- Drives one track belt of a small robot: double-sided T5, 16 mm wide, 17.5 mm between its guide rims.
- Shaft speed 33 rpm, belt speed at least 70 mm/s, torque up to 1.0 N·m.
- Datum: the inner end of the belt space, on the axis.
- Shaft 8 mm, its 10 mm shoulder 8.7 mm outboard of the datum. A 2 mm key stands 0.8 mm out of it and has 6 mm of full width inside the belt space.
- A fixed bearing housing reaches in from the hull: 34 mm diameter up to 1 mm in, screw heads within 32.5 mm up to 4 mm in, then 20 mm up to 8 mm in.
- The inner rim has a neck of 37.07 mm diameter, 5 mm long, that plugs into this part.
- The outer rim is a disc held by three M4 × 10 screws on a 29 mm circle, the first 82 degrees from the key, counter-clockwise seen from outboard. 7 mm of each screw enters.
- Wet and gritty. Ten a year.

The fixed housing decides the size. With 26 teeth the belt would be fast enough, but the tooth roots would lie on 36.6 mm, only 1.3 mm outside the housing's 34 mm. I take 28 teeth: 77 mm/s, and roots on 39.8 mm.

T5 pulley bar in 6061 is a stock item, so no teeth need cutting. A 17.5 mm slug is faced, bored and hollowed to 37 mm, 8.7 mm deep. The hollow swallows the housing, and its mouth grips the inner rim's neck with 0.07 mm of interference. That also backs up the 1.4 mm left under the teeth.

The solid outer 8.8 mm holds the 8 mm bore, the broached keyway and three M4 threads. At 1.0 N·m the key presses with 250 N. The set screw's 3 mm hole is wider than the keyway and takes 2.2 mm out of each of its sides, so 3.8 × 0.8 mm bears this: 82 MPa, well within this alloy. An M3 set screw bears on the key. It goes in through a tooth gap, so its hole only nicks the flanks beside it.

CAD program (CadQuery, mm):

```python
"""Sprocket. The keyway and one tooth gap lie along +x. z points outboard, and the inner end of the belt space is z = 1."""

from math import cos, hypot, pi, radians, sin, tan
import cadquery as cq

EDGE = 0.3
BELT_PITCH = 5
BELT_W = 16
BELT_CORD = 0.43
FLANGE_T = 1
DRUM_W = BELT_W + 1.5  # between the flanges, ISO 17396
DRUM_END = FLANGE_T + DRUM_W
B688 = (8, 16, 5, 10.6)
SPROCKET_TEETH = 28
DISC_D = 48
DISC_PCD = 29
SPROCKET_PD = SPROCKET_TEETH * BELT_PITCH / pi
SPROCKET_OD = round(SPROCKET_PD - 2 * BELT_CORD, 1)
GAP_W, GAP_DEPTH, GAP_FLANK, GAP_TIP_R = 3.32, 1.95, 25, 0.6  # the T5 tooth gap of ISO 17396, as stock pulley bar has it
HOLLOW_D, HOLLOW_L = 37, 9.7
DISC_SCREW_ANGLE = 82
KEY_W = 2
HUB_KEYWAY = 1
GRUB_Z, GRUB_R, GRUB_WAY = (HOLLOW_L + DRUM_END) / 2, 13, 3.2
SHAFT_D = B688[0]


def polar(r, angle):
    return r * cos(radians(angle)), r * sin(radians(angle))


DISC_SCREWS = [polar(DISC_PCD / 2, DISC_SCREW_ANGLE + angle) for angle in (0, 120, 240)]
SPROCKET_CONTOUR = [
    (HOLLOW_D / 2, FLANGE_T + EDGE),
    (HOLLOW_D / 2 + EDGE, FLANGE_T),
    (SPROCKET_OD / 2, FLANGE_T),
    (SPROCKET_OD / 2, DRUM_END),
    (SHAFT_D / 2 + EDGE, DRUM_END),
    (SHAFT_D / 2, DRUM_END - EDGE),
    (SHAFT_D / 2, HOLLOW_L + EDGE),
    (SHAFT_D / 2 + EDGE, HOLLOW_L),
    (HOLLOW_D / 2, HOLLOW_L),
]


def sprocket_teeth():
    rim = SPROCKET_OD / 2
    half_gap = lambda r: GAP_W / 2 + (r - rim) * tan(radians(GAP_FLANK))
    corners = [(r, side * half_gap(r)) for r, side in ((rim - GAP_DEPTH, -1), (rim + 0.5, -1), (rim + 0.5, 1), (rim - GAP_DEPTH, 1))]
    gap = cq.Workplane("XY").polyline(corners).close().extrude(DRUM_END).val()
    return (
        cq.Workplane("XY")
        .circle(rim)
        .extrude(DRUM_END)
        .polarArray(0, 0, 360, SPROCKET_TEETH)
        .eachpoint(lambda loc: gap.moved(loc), True, combine="cut")
        .edges("|Z")
        .filter(lambda edge: hypot(edge.Center().x, edge.Center().y) > rim - EDGE)
        .fillet(GAP_TIP_R)
    )


keyway = cq.Workplane("XY").box(SHAFT_D / 2 + HUB_KEYWAY, KEY_W, DRUM_END, centered=(False, True, False))
disc_screws = cq.Workplane("XY").pushPoints(DISC_SCREWS).circle(4 / 2).extrude(DRUM_END)
grub = cq.Workplane("YZ", origin=(0, 0, GRUB_Z)).circle(3 / 2).extrude(GRUB_R)
grub_way = cq.Workplane("YZ", origin=(GRUB_R, 0, GRUB_Z)).circle(GRUB_WAY / 2).extrude(DISC_D / 2)

result = (
    cq.Workplane("XZ")
    .polyline(SPROCKET_CONTOUR)
    .close()
    .revolve(360, (0, 0), (0, 1))
    .intersect(sprocket_teeth())
    .cut(keyway)
    .cut(disc_screws)
    .cut(grub)
    .cut(grub_way)
)
```
